The end of a drive belt has to be gripped on a slide's carriage. This part lies under the belt's teeth; a steel bar presses from above. 800 a year.

x is measured from the carriage's middle, heights from the carriage's deck.
- Belt: AT5, 25 wide, 5 mm pitch, teeth 1.2 high, 2.5 wide at the tip, 25-degree flanks. It starts at x 12.5, its tooth roots at height 7.6.
- Pull: 875 N at most; a belt tooth bears about 88 N.
- An M4 countersunk screw at x 32.5 comes down through bar and belt and closes the grip here. Its tip ends at height 0.5.
- An M5 screw at x 50.5 goes on into the deck. The whole grip must slide ±2 past it.
- The deck ends at x 54.5. Beyond it, squeezed rubber buffers bulge above deck height: by about 0.5 when the drive stalls against them, and by 2 to 4 when 12 kg runs into them at 1 m/s and squeezes them from 15 to 8 long.
- A 3 mm root radius stands on the deck near x 10.5.
- Two ridges on the deck, 2 high and 25.6 apart, guide the part as it slides.

875 N at 88 N a tooth asks for ten teeth, so the plate is 50 mm long. The bar's friction adds the margin.

The tooth form is the same all the way across the belt. It is therefore extruded in 6061-T6, sawn to 25 mm lengths and left bare. No tooth needs cutting, which pays at 800 a year.

The grooves have the belt's own shape, 2.5 mm at the floor, 1.2 mm deep, with 25-degree flanks, so the teeth bear over their full face.

The rest of the section follows the neighbours. The inner lower corner is cut away by 3 mm for the carriage's root radius. The outer end runs 8 mm past the deck, and its underside slopes up by 4.5 mm there. That clears the buffers when the drive stalls against them, but not in the run at 1 m/s: halfway along, the slope has risen only 2.2 mm, and the rubber is pressed against it by a millimetre or two. Rubber gives way to a smooth slope, but the sawn edges, drawn sharp, could cut it. They must be chamfered by 0.5 mm along the slope before the plate is used.

After sawing, the plate gets an M4 thread right through and a slot 5.5 mm wide with 4 mm of travel for the M5.

The model, in FreeCAD:

```python
"""Toothed plate. Along +x from the carriage's middle; heights run from the underside of the slide's body, so the deck lies on z = 45.5."""

import math
import FreeCAD as App
import Part
from FreeCAD import Vector

CLEAR = {3: 3.4, 4: 4.5, 5: 5.5, 6: 6.6}  # ISO 273 clearance holes
AXIS_Z = 33
BELT_PITCH = 5
BELT_W = 25
TOOTH_H = 1.2
TOOTH_TIP = 2.5
FLANK = 25
BELT_GAP = 5 * BELT_PITCH  # between the belt's two ends
PULLEY_D = 40.2
CARRIAGE_L = 109
DECK_Z = 45.5
UNDERCUT_R = 3
CLAMP_TEETH = 10
NOSE_RISE = 4.5
CLAMP_SCREW = 4
CLAMP_SCREW_X = 32.5
HOLD_SCREW = 5
HOLD_SCREW_X = 50.5
TAKE_UP = 2  # each way at each clamp, from where it stands with the belt at 450 N
BELT_LAND = AXIS_Z + PULLEY_D / 2
GRIP_X, GRIP_L = BELT_GAP / 2, CLAMP_TEETH * BELT_PITCH


def tooth_groove(width, depth, out):
    """One AT5 groove with a floor of that width, as (along the belt, depth), carried on to so far outside the land."""
    floor = width / 2
    mouth = floor + (depth + out) * math.tan(math.radians(FLANK))
    return [(-mouth, -out), (-floor, depth), (floor, depth), (mouth, -out)]


def hold_slot(part, x, bottom, top):
    """Cuts the slot that lets a belt clamp slide along its hold-down screw."""
    r = CLEAR[HOLD_SCREW] / 2
    left, right = x - TAKE_UP, x + TAKE_UP
    slot = Part.Wire([
        Part.LineSegment(Vector(left, -r, bottom), Vector(right, -r, bottom)).toShape(),
        Part.Arc(Vector(right, -r, bottom), Vector(right + r, 0, bottom), Vector(right, r, bottom)).toShape(),
        Part.LineSegment(Vector(right, r, bottom), Vector(left, r, bottom)).toShape(),
        Part.Arc(Vector(left, r, bottom), Vector(left - r, 0, bottom), Vector(left, -r, bottom)).toShape(),
    ])
    return part.cut(Part.Face(slot).extrude(Vector(0, 0, top - bottom)))


def polygon(points):
    """A face in the XZ plane from its (x, z) corners."""
    corners = [Vector(x, 0, z) for x, z in points]
    return Part.Face(Part.makePolygon(corners + corners[:1]))


def toothed_section():
    """The toothed plate's extrusion: x from the carriage's middle, z up. Its tail clears the root radius on the deck, its nose the buffers when the drive stalls against them."""
    nose = GRIP_X + GRIP_L
    section = polygon([(GRIP_X, BELT_LAND), (GRIP_X, DECK_Z + UNDERCUT_R), (GRIP_X + UNDERCUT_R, DECK_Z), (CARRIAGE_L / 2, DECK_Z), (nose, DECK_Z + NOSE_RISE), (nose, BELT_LAND)])
    grooves = []
    for k in range(CLAMP_TEETH):
        x = GRIP_X + (k + 0.5) * BELT_PITCH
        grooves.append(polygon([(x + u, BELT_LAND - depth) for u, depth in tooth_groove(TOOTH_TIP, TOOTH_H, 0.2)]))
    return section.cut(grooves).Faces[0]


section = toothed_section()
part = section.translated(Vector(0, -BELT_W / 2, 0)).extrude(Vector(0, BELT_W, 0))
part = part.cut(Part.makeCylinder(CLAMP_SCREW / 2, BELT_LAND - DECK_Z, Vector(CLAMP_SCREW_X, 0, DECK_Z)))
part = hold_slot(part, HOLD_SCREW_X, DECK_Z, BELT_LAND)

result = part
Part.show(result)
```
